- Closes the open top of a hollow quadcopter arm, keeps its motor wires in and stiffens it against twist.
- Datum: the arm's pivot axis, level with the arm's underside; x along the arm, z up.
- Arm: rim at z = 9.7. The beam is centred on y = 8.5, 9.6 mm wide, with 1.2 mm walls; at the root they are 2.8 mm thick, up to x = 20 on the outer side (+y) and x = 28 on the inner. Its hub has a radius of 6.5 mm and is closed by a disc of its own, 6.4 mm in radius, from z = 9.7 to 10.9.
- Motor pod at x = 83, y = 8.5; the spinning bell there has a radius of 9.4 mm.
- Screw seats at x = 22.5 and 55.5, z = 5.2, for 1.4 mm thread-forming screws from below that reach z = 9.8.
- Socket of 2.15 mm diameter at x = 67, top at z = 6.7.
- Keys 1.2 mm thick on both inner walls at x = 34 and 48, up to z = 9.6.
- Wires fill y = 10.3 to 11.7, z = 5.8 to 8.4.
- The body passes over the root at z = 11.1, up to x = 11. Folded blades lie above z = 18.
- Loads: 0.6 N of lift and 12 mN m of motor torque at the pod.
- 100,000 a year.

An open channel twists easily, so this cover must do more than keep dust out: it has to pass shear to both walls. I mould it in ABS, like a lid with teeth.

Tongues 0.9 mm thick reach 1 mm below the rim inside each wall. They are interrupted at the keys with 0.05 mm of play at each face, so the cover can't slide along the arm when the beam twists.

Over the root the cover is a flat 1.2 mm plate, its top at z = 10.9, which leaves 0.2 mm under the body. Past x = 11 there is room, and the top arches up by 2 mm behind a slanted front edge, which runs from x = 16 at y = 13 to x = 21 at y = 4. The arch is hollow, so the wall stays 1.2 mm.

Two bosses reach down to 0.05 mm above their seats. The screws therefore pull the cover onto the rim before the bosses touch. A 2 mm peg at x = 67 places the far end. The round cut at the pod has a radius of 10.2 mm and clears the bell by 0.8 mm.

The model, in CadQuery:

```python
"""Rear left cover."""

import math
import cadquery as cq

WALL = 1.2
RIB_DRAFT = 0.6  # degrees, ribs, bosses and arms
PLAY = 0.15  # between mouldings that nest or are cemented
NEST, PILOT_PLAY = 1.0, 0.05  # how far the tongues reach below the arm's rim, and the play at their faces and under the screw bosses
SCREW_PILOT, SCREW_BOSS = 1.1, 3.4
LENGTH, OFFSET, ELBOW = 83, 8.5, 6.5
ARM_W = 9.6
ARM_TOP = 9.7
CROWN = 2.0
ROOT_TOP = ARM_TOP + WALL
HUB_R, WAIST_U = 6.5, 16  # the root runs into the beam at WAIST_U
CROWN_U, CROWN_SKEW = 18.5, 28
COVER_SCREW_U, COVER_SEAT_Z = (22.5, 55.5), 3.8  # the screws' places along the arm, and the height at which their heads bear in it; the seats of the cover's bosses lie 1.4 higher
TONGUE_U, TONGUE_T, COVER_KEY_U = 29.5, 0.9, (34, 48)  # the cover's tongues catch keys on both walls, so that arm and cover twist as a closed box
COVER_PEG_D, COVER_PEG_BACK = 2.0, 16  # locating peg behind the pod
POD_D = 21.6


def lean(height, degrees):
    return height * math.tan(math.radians(degrees))


def polar(r, degrees):
    return r * math.cos(math.radians(degrees)), r * math.sin(math.radians(degrees))


def outline(corners, z, inset=0):
    """The closed wire round counterclockwise corners (x, y, radius) at height z, moved in by inset."""
    bends = []
    for k, (_, _, radius) in enumerate(corners):
        a, b, c = (cq.Vector(*corners[(k + i) % len(corners)][:2], z) for i in (-1, 0, 1))
        u, v = (b - a).normalized(), (c - b).normalized()
        half = math.atan2(u.cross(v).z, u.dot(v)) / 2
        inward, convex = cq.Vector(0, 0, 1).cross(u + v).normalized(), math.copysign(1, half)
        b = b + inward * (inset / math.cos(half))
        r = radius - convex * inset if radius else 0
        run = r * abs(math.tan(half))
        bends.append((b - u * run, b + inward * (convex * r * (1 / math.cos(half) - 1)), b + v * run, r))
    edges = []
    for (start, middle, end, r), following in zip(bends, bends[1:] + bends[:1]):
        if r:
            edges.append(cq.Edge.makeThreePointArc(start, middle, end))
        edges.append(cq.Edge.makeLine(end, following[0]))
    return cq.Wire.assembleEdges(edges)


def rib(x0, x1, y0, y1, root, tip):
    """A rib of this size at its tip, drafted down to its root."""
    length, width = abs(x1 - x0), abs(y1 - y0)
    grow = 2 * lean(root - tip, RIB_DRAFT)
    return (
        cq.Workplane("XY", origin=((x0 + x1) / 2, (y0 + y1) / 2, tip))
        .rect(length, width)
        .workplane(offset=root - tip)
        .rect(length + grow, width + grow)
        .loft(ruled=True)
    )


def pin(x, y, z0, z1, d):
    return cq.Workplane("XY", origin=(x, y, z0)).circle(d / 2).extrude(z1 - z0)


def boss(x, y, root, tip, d):
    """A boss: d across at its tip, drafted down to its root."""
    return cq.Solid.makeCone(d / 2, d / 2 + lean(root - tip, RIB_DRAFT), root - tip, cq.Vector(x, y, tip))


def past(origin, normal, size=70):
    """What lies beyond a plane, near its origin."""
    return cq.Workplane(cq.Plane(origin=origin, normal=normal)).rect(2 * size, 2 * size).extrude(size)


def beam_plan(end):
    """Root and beam, from the hub out to end."""
    inner, outer = OFFSET - ARM_W / 2, OFFSET + ARM_W / 2

    def touch(x, y, way):
        return polar(HUB_R - 0.2, math.degrees(math.atan2(y, x) + way * (math.acos(HUB_R / math.hypot(x, y)) - 0.1)))

    return [(*touch(WAIST_U, inner, -1), 0), (WAIST_U, inner, 6), (end, inner, 0), (end, outer, 0), (ELBOW, outer, 4), (*touch(ELBOW, outer, 1), 0)]


def crown(wall=0):
    """The arched top of an arm cover, or with wall the hollow under it."""
    half = ARM_W / 2 - 0.25
    radius = (half ** 2 + CROWN ** 2) / (2 * CROWN)
    end = LENGTH - POD_D / 2
    top = ROOT_TOP + CROWN
    bottom = ARM_TOP - 1 if wall else ROOT_TOP - 0.3
    side = half - wall
    shoulder = top - radius + math.sqrt((radius - wall) ** 2 - side ** 2)
    return (
        cq.Workplane("YZ")
        .moveTo(OFFSET - side, bottom)
        .lineTo(OFFSET + side, bottom)
        .lineTo(OFFSET + side, shoulder)
        .threePointArc((OFFSET, top - wall), (OFFSET - side, shoulder))
        .close()
        .extrude(LENGTH)
        .cut(past((CROWN_U + 2 * wall, OFFSET, ROOT_TOP), (*polar(-1, CROWN_SKEW), 1.2)))
        .cut(past((end - 0.3 - 2 * wall, OFFSET, ROOT_TOP), (1, 0, 1.4)))
    )


seat = COVER_SEAT_Z + 1.4
peg_u = LENGTH - COVER_PEG_BACK
boss_root = ROOT_TOP + CROWN - 0.8

plan = beam_plan(LENGTH - 6)
beam = cq.Solid.makeLoft([outline(plan, ARM_TOP), outline(plan, ROOT_TOP, lean(WALL, 3))], True)

cover = (
    cq.Workplane(obj=beam)
    .union(crown())
    .cut(crown(WALL))
    .cut(pin(0, 0, 0, 20, 2 * (HUB_R + PLAY)))
    .cut(pin(LENGTH, OFFSET, 0, 20, POD_D - WALL))
)

# the screws draw the cover onto both rims
for u in COVER_SCREW_U:
    cover = cover.union(boss(u, OFFSET, boss_root, seat + PILOT_PLAY, SCREW_BOSS))

ends = [TONGUE_U, *(u + way * (WALL / 2 + PILOT_PLAY) for u in COVER_KEY_U for way in (-1, 1)), LENGTH - POD_D / 2 - 4]
for way in (1, -1):
    wall = OFFSET + way * (ARM_W / 2 - WALL - PILOT_PLAY)
    for u0, u1 in zip(ends[::2], ends[1::2]):
        cover = cover.union(rib(u0, u1, wall - way * TONGUE_T, wall, ROOT_TOP + 0.5, ARM_TOP - NEST))

cover = (
    cover
    .union(boss(peg_u, OFFSET, boss_root, seat + 1.6, COVER_PEG_D + 0.8))
    .union(pin(peg_u, OFFSET, seat - 1, seat + 2, COVER_PEG_D))
    .union(cq.Solid.makeCone((COVER_PEG_D - 0.5) / 2, COVER_PEG_D / 2, 0.3, cq.Vector(peg_u, OFFSET, seat - 1.3)))
)

for u in COVER_SCREW_U:
    cover = cover.cut(pin(u, OFFSET, seat - 1, seat + 5.4, SCREW_PILOT))

result = cover
```
